Each suction pad of a sheet lifter is set by hand along a level bar and then locked. This part rides on the bar.

- Bar: square steel tube, 50 mm nominal, up to 1% oversize, with 0.08 mm of paint on each face.
- On one side it carries an upright guide, 26 mm in diameter and 64 mm long, welded on with its axis 43 mm from this part's centre.
- On the opposite side sits an M10 weld nut to DIN 929, with a round pilot for a 12.5 mm hole. Its screw presses on the bar and is tightened to 6 N m.
- Load: 1,180 N down on the guide's axis.
- It may take up 60 mm of the bar's length.
- Sliding is by hand, in oily dust; a little tilt does no harm.
- Yearly need: 1,600.

A ring of square tube is the cheapest slider that cannot turn on a square bar. Stock 60 × 60 × 4 tube in S235 is sawn to 50 mm.

As bought, its bore is about 52 mm with a weld seam inside. A square broach opens it to 52.2 mm and removes the seam, which leaves a 3.9 mm wall. The largest bar measures 50.66 mm with its paint, so it still passes when the bore is painted too. At 1,600 a year the broach pays for itself.

At 6 N m the M10 screw presses with about 3 kN. The wall behind it acts as a beam 52 mm long, held at the corners: 3,000 × 52 / 8 over a modulus of 127 mm³ gives 154 N/mm² at the corners, below the yield of 235. In the middle the welded nut bridges the hole.

The one hole, 12.5 mm in the middle of that wall, centres the weld nut. The opposite wall stays plain for the guide's weld.

The model, in FreeCAD:

```python
"""Pad slider. Its wall bears the clamp screw up to 8 N m."""

import FreeCAD as App
import Part
from FreeCAD import Vector

BAR = 50
NUT_PILOT = 12.5
SLIDE_PLAY = 2.2  # the slider is stock tube, sized inside to clear a coated bar that is 1% over (EN 10219)
SLIDER, SLIDER_WALL, SLIDER_R, SLIDER_L = 60, 4, 7, 50


def rounded_bar(width, height, radius, length):
    bar = Part.makeBox(length, width, height, Vector(-length / 2, -width / 2, -height / 2))
    return bar.makeFillet(radius, [e for e in bar.Edges if e.BoundBox.XLength > length / 2])


def tube(width, height, wall, radius, length):
    outside = rounded_bar(width, height, radius, length)
    inside = rounded_bar(width - 2 * wall, height - 2 * wall, radius - wall, length)
    return outside.cut(inside)


slider = tube(SLIDER, SLIDER, (SLIDER - BAR - SLIDE_PLAY) / 2, SLIDER_R, SLIDER_L)
slider = slider.cut(Part.makeCylinder(NUT_PILOT / 2, SLIDER_WALL, Vector(0, SLIDER / 2, 0), Vector(0, -1, 0)))

result = slider
Part.show(result)
```
